- Closes the back of a wafer dryer's motor, holds its rear bearing and carries accessories. 120 a year.
- Datum: shaft axis, x right and y up seen from the front; joint face to the motor housing. Millimetres.
- Housing: 144 outside, 120 register 5 deep, four M5 threads on a 132 circle at 45°.
- Bearing 6205 (52 x 15): from 5 in front of the joint to 10 behind, free to slide. A wave washer behind it, 2 high, preloads it with 200 N.
- Through shaft: 25, 160 N upward.
- Winding: diameters 74 to 110, ending 9 in front of the joint.
- Accessories mount 18 behind the joint; a cam turns 2 further back:
  - positioner, M6: (61, ±18); pushes up to 335 N toward the shaft
  - speed sensor, M5: (±11, 62)
  - heater stay, M5: (−41.1, 24.9), (−57.7, 24.1)
  - vibration switch, M8 stud, 8 long: (−54, −12)
  - cable glands, M16 and M12: (∓13.2, −49.3)

One turned disc of 6061 locates the bearing, and its flat back takes every accessory. The bearing seat and the 120 mm spigot share an axis, so the shaft stays central in the stator.

- **Bearing seat:** 52 mm bore, 18 mm deep. That holds the 2 mm washer and the 15 mm bearing, with 1 mm over. The ring can slide, so the washer keeps its preload as the shaft warms. A floor 6 mm thick backs the washer, and its 27 mm hole clears the shaft by 1 mm.
- **Thickness:** 18 mm at the rim. The M6 holes for the positioner are 14 mm deep with their core, so 4 mm stays closed behind them.
- **Winding:** the inner face stops 5 mm short of it. Only the bearing's boss, 66 mm across, stands 2 mm further in, inside the winding's 74 mm.
- **Cables:** both leave straight to the rear through 10 mm holes, threaded at the back for their glands.

CAD program (FreeCAD, mm):

```python
"""Rear end bell. z points to the front; the joint face lies at z = -132, and the flat back at z = -150."""

from math import cos, radians, sin

import FreeCAD as App
import Part
from FreeCAD import Vector

PITCH = {3: 0.5, 4: 0.7, 5: 0.8, 6: 1, 8: 1.25, 9.73: 0.907, 12: 1.5, 13.16: 1.337, 16: 1.5}
CLEAR = {3: 3.4, 4: 4.5, 5: 5.5, 6: 6.6, 8: 9}
DRY_ANGLE = 150
MOTOR_D = 144
BELL_SCREW_R = 66
HOUSING_END = -132
MOTOR_END = -150
BELL_BORE = 9.5
BELL_SINK = 6
STATOR_D = 120
REAR_BEARING, REAR_BEARING_Z = (25, 52, 15, 33.6), -142  # 6205
WAVE_H = 2
LEAD_R, LEAD_ANGLES = 51, (255, 285)  # both cables leave the winding's rear end along the axis
GLAND_THREAD, SMALL_GLAND_THREAD, GLAND_TAP, LEAD_HOLE = 16, 12, 12, 10  # EN 60423 M16 x 1.5 and M12 x 1.5
REAR_BOSS_R = 33
PICKUP_SCREWS = [(-11, 62), (11, 62)]
STAY_SCREWS = [(48, -1), (62, 8)]
SHAKE_AT = (-54, -12)
RAM_U = 52
RAM_SCREWS = [(9, -18), (9, 18)]
UP = Vector(0, 0, 1)


def ring_of(radius, count, start=0, z=0):
    turns = [radians(start + 360 * k / count) for k in range(count)]
    return [Vector(radius * cos(a), radius * sin(a), z) for a in turns]


def level(points, z=0):
    return [Vector(u, v, z) for u, v in points]


def turn(points):
    """Revolves a half section of (radius, z) about z."""
    corners = [Vector(r, 0, z) for r, z in points]
    face = Part.Face(Part.makePolygon(corners + corners[:1]))
    return face.revolve(Vector(0, 0, 0), UP, 360)


def drill(shape, points, d, depth):
    for p in points:
        shape = shape.cut(Part.makeCylinder(d / 2, depth, p, UP))
    return shape


def tap(shape, points, d, depth):
    """Blind tapped holes; the core hole runs two pitches further."""
    shape = drill(shape, points, d, depth)
    return drill(shape, points, core_hole(d, PITCH[d]), depth + 2 * PITCH[d])


def core_hole(d, pitch):
    return round(d - pitch + 0.01, 1)


STAY = App.Placement(Vector(0, 0, MOTOR_END), App.Rotation(UP, DRY_ANGLE))
LEAD_PORTS = [ring_of(LEAD_R, 1, angle, MOTOR_END)[0] for angle in LEAD_ANGLES]

seat, floor, spigot = REAR_BEARING[1] / 2, REAR_BEARING_Z - WAVE_H, STATOR_D / 2 - 0.02
mouth, bore = REAR_BEARING_Z + REAR_BEARING[2] + 1, REAR_BEARING[0] / 2 + 1

piece = turn([(bore, MOTOR_END), (MOTOR_D / 2, MOTOR_END), (MOTOR_D / 2, HOUSING_END), (spigot, HOUSING_END), (spigot, HOUSING_END + 3.5),
              (spigot - 0.5, HOUSING_END + 4), (REAR_BOSS_R, HOUSING_END + 4), (REAR_BOSS_R, mouth), (seat + 0.5, mouth), (seat, mouth - 0.5), (seat, floor), (bore, floor)])
piece = drill(piece, ring_of(BELL_SCREW_R, 4, 45, MOTOR_END), CLEAR[5], HOUSING_END - MOTOR_END)
piece = drill(piece, ring_of(BELL_SCREW_R, 4, 45, MOTOR_END), BELL_BORE, BELL_SINK)
piece = tap(piece, [Vector(RAM_U + u, v, MOTOR_END) for u, v in RAM_SCREWS], 6, 12)
piece = tap(piece, level(PICKUP_SCREWS, MOTOR_END) + [STAY.multVec(p) for p in level(STAY_SCREWS)], 5, 12)
piece = tap(piece, level([SHAKE_AT], MOTOR_END), 8, 11)
piece = drill(piece, LEAD_PORTS, LEAD_HOLE, mouth - MOTOR_END)
for port, size in zip(LEAD_PORTS, (GLAND_THREAD, SMALL_GLAND_THREAD)):
    piece = tap(piece, [port], size, GLAND_TAP)

result = piece
Part.show(result)
```
